The string of a guitar tuner is wound on this shaft and clamped in it. Distances are from the headstock's back face; forward is toward the strings.

- Rear bearing: 6 mm bore, from 0.5 mm forward to 3.7 mm rearward.
- Front bearing: 5.4 mm bore, from 3.1 to 18.6 mm forward.
- Wheel: 4 mm thick, from 3.8 to 7.8 mm rearward, with a 4 mm square bore. An M2.5 x 6 screw with a 5 mm head clamps it from behind.
- String: 0.36 to 1.73 mm thick, arriving 23 mm forward and pulling up to 155 N across the axis.
- Clamp: an M3 thumb screw, 9 mm long under its head, with a 2 mm dog point 1.5 mm long. It comes in along the axis from the front and presses on the string.

The string must stay at its height as it winds. It turns slowly, by hand, in grease. Quantity: 9,000 a year.

Bending decides the front end. The string pulls 4.4 mm beyond the front bearing, so a 5.25 mm stem sees 155 x 4.4 / 14.2 = 48 MPa. Free-cutting steel bears that easily and turns well.

A 5.94 mm journal runs in the rear bearing, and a short cone leads down to the stem. Around the string's height the stem is waisted to 4.7 mm over 5 mm of length, which gathers the windings.

The string passes through a 2.2 mm cross hole. The M3 bore from the front ends inside this hole, so the far wall stays whole and backs the string when the screw presses. Beside the thread 0.85 mm of steel is left at the waist.

At the rear, a 3.94 mm square drives the wheel, which rests on the journal's shoulder. The square ends 0.2 mm short of the wheel's face, so the screw clamps the wheel and not the post.

CAD program (OpenSCAD, mm):

```openscad
// Post. z = 0 is the headstock's back face and z points rearward, so forward is negative.

$fn = 96;
eps = 0.01;

WHEEL_W = 4;
SQUARE = 4;
POST_D = 6;
RUN = 0.06;
WORM_Z = 5.8;
WHEEL_Z = WORM_Z - WHEEL_W / 2;
// the front bearing's bore, and the stem's play in it
BUSH_BORE = 5.4;
BUSH_PLAY = 0.15;
// past its journal in the rear bearing, the post steps down to run in the front one
STEM_D = BUSH_BORE - BUSH_PLAY;
STEM_Z = -1.5;
STEM_CONE = 0.5;
POST_END = -30;
POST_EYE = -23;
EYE_D = 2.2;
WAIST_D = 4.7;
WAIST_L = 5;
// the hole ends inside the eye, whose floor backs the string
LOCK_DEPTH = 8;
LOCK_THREAD = 7.2;
POST_STUB = WHEEL_Z + WHEEL_W - 0.2;
STUB_D = 5.2;
STUB_DEPTH = 6.6;

r = STEM_D / 2;
journal = (POST_D - RUN) / 2;

// A drill bit going down from z, with the drill's point beyond depth.
module drill(z, d, depth) {
    translate([0, 0, z])
        rotate_extrude()
            polygon([[0, eps], [0, -depth - 0.3 * d], [d / 2, -depth], [d / 2, eps]]);
}

// The turned post up to the wheel, with a hollow waist around the eye.
module stem() {
    sag = r - WAIST_D / 2;
    waist_r = (pow(WAIST_L / 2, 2) + pow(sag, 2)) / (2 * sag);
    waist_a = asin(WAIST_L / 2 / waist_r);
    steps = 12;

    rotate_extrude()
        polygon(concat(
            [for (i = [-steps:steps])
                let (a = waist_a * i / steps)
                [WAIST_D / 2 + waist_r * (1 - cos(a)), POST_EYE + waist_r * sin(a)]],
            [
                [r, STEM_Z - STEM_CONE],
                [journal, STEM_Z],
                [journal, WHEEL_Z],
                [0, WHEEL_Z],
                [0, POST_END],
                [r - 0.4, POST_END],
                [r, POST_END + 0.4]
            ]
        ));
}

// The square that carries the wheel, its corners rounded by the stub's diameter.
module stub() {
    translate([0, 0, WHEEL_Z - eps])
        linear_extrude(POST_STUB - WHEEL_Z + eps)
            intersection() {
                circle(d = STUB_D);
                square(SQUARE - RUN, center = true);
            }
}

module eye() {
    translate([0, 0, POST_EYE])
        rotate([90, 0, 0])
            cylinder(d = EYE_D, h = 2 * POST_D, center = true);
}

module post() {
    difference() {
        union() {
            stem();
            stub();
        }
        eye();
        // M3
        translate([0, 0, POST_END - eps]) {
            cylinder(d = 2.5, h = LOCK_DEPTH + eps);
            cylinder(d = 3, h = LOCK_THREAD + eps);
        }
        drill(POST_STUB, 2.05, STUB_DEPTH + 1.5);
        drill(POST_STUB, 2.5, STUB_DEPTH); // M2.5
    }
}

post();
```
